A corona camera sits in a small frame that tilts. Two uprights stand beside it, and this part joins them, once above the camera and once below.
- Camera: 112 mm wide and 71 mm high, 0.875 kg. It has a 1/4-20 UNC thread, 7 mm deep, in the middle of its top and of its bottom.
- The camera screw is 12 mm long under its head.
- Uprights: 18 mm wide, flat against the camera's sides. Their M3 clearance holes lie 38.5 mm above and below the tilt axis, which runs through the camera's middle.
- Load: the camera at 2 g in any direction, with no slack that would upset stabilising.
- Used outdoors; 200 a year.

Thickness comes first. The camera's thread is 7 mm deep and the screw 12 mm long, so a 6 mm bar leaves 6 mm of engagement without bottoming. It also puts the bar's middle at 35.5 + 3 = 38.5 mm from the tilt axis, in line with the uprights' holes, and leaves 1.5 mm of metal on each side of an M3 thread.

The bar is milled from 6061-T6, 112 mm long to match the camera and 18 mm wide to match the uprights. Each end is tapped M3, 8 mm deep. The camera screw passes a 6.8 mm hole in the middle.

Strength isn't critical: half of 17 N at mid-span gives under 4 MPa beside that hole. A tongue with an 18 × 6.8 mm slot reaches 36 mm to the rear.

The model, in FreeCAD:

```python
"""Cradle bar. Over and under the corona camera, with a hole for its 1/4-20 UNC screw and a slotted tongue. Its origin is on the camera's face, in the screw's axis and 35.5 mm from the tilt axis; x points forward, and z away from the camera."""

import math
import FreeCAD as App
import Part
from FreeCAD import Vector

CRADLE_W = 18
CRADLE_BAR = 6
CORONA = (156, 112, 71)
PITCH = {2: 0.4, 2.5: 0.45, 3: 0.5, 4: 0.7, 5: 0.8, 6: 1, 6.35: 1.27, 8: 0.75}
CLEAR = {2: 2.4, 2.2: 2.5, 2.5: 2.9, 2.9: 3.3, 3: 3.4, 4: 4.5, 5: 5.5, 6: 6.6, 6.35: 6.8}
BOTH = (-1, 1)


def both_sides(side):
    """An outline from its half at positive y."""
    return [*side, *[(p[0], -p[1], *p[2:]) for p in side[::-1]]]


def contour(points, z):
    """A flat face through corners (x, y) or (x, y, radius)."""
    spots, turns = [Vector(p[0], p[1], z) for p in points], []
    for k, p in enumerate(points):
        here, r = spots[k], p[2] if len(p) > 2 else 0
        if not r:
            turns.append((here,))
            continue
        a, b = (spots[k - 1] - here).normalize(), (spots[(k + 1) % len(spots)] - here).normalize()
        half = a.getAngle(b) / 2
        reach = r / math.tan(half)
        turns.append((here + a * reach, here + (a + b).normalize() * (r / math.sin(half) - r), here + b * reach))
    edges = []
    for turn, following in zip(turns, turns[1:] + turns[:1]):
        if len(turn) == 3:
            edges.append(Part.Arc(*turn).toShape())
        if (following[0] - turn[-1]).Length > 1e-6:
            edges.append(Part.LineSegment(turn[-1], following[0]).toShape())
    return Part.Face(Part.Wire(edges))


def prism(points, start, end):
    """Extrudes an outline along z."""
    return contour(points, start).extrude(Vector(0, 0, end - start))


def plate(size, radius, z, at=(0, 0)):
    """A rounded rectangle between two heights."""
    return prism([(at[0] + i * size[0] / 2, at[1] + j * size[1] / 2, radius) for i, j in ((1, 1), (-1, 1), (-1, -1), (1, -1))], *z)


def bore(d, depth, at, way):
    """A drilled hole that starts at a point and goes that way."""
    return Part.makeCylinder(d / 2, depth, at, way)


def tapped(d, depth, at, way):
    """A blind thread, with the tap drill going on three pitches."""
    return [bore(d, depth, at, way), bore(round(d - PITCH[d], 2), depth + 3 * PITCH[d], at, way)]


half, w = CORONA[1] / 2, CRADLE_W / 2
bar = prism(both_sides([(w, half), (-w, half), (-w, w, 5.5), (-36, w, 4)]), 0, CRADLE_BAR)
bar = bar.cut(bore(CLEAR[6.35], CRADLE_BAR, Vector(0, 0, CRADLE_BAR), Vector(0, 0, -1)))
bar = bar.cut(plate((18, 6.8), 3.3, (0, CRADLE_BAR), (-21, 0)))
for side in BOTH:
    for hole in tapped(3, 8, Vector(0, side * half, CRADLE_BAR / 2), Vector(0, -side, 0)):
        bar = bar.cut(hole)

result = bar
Part.show(result)
```
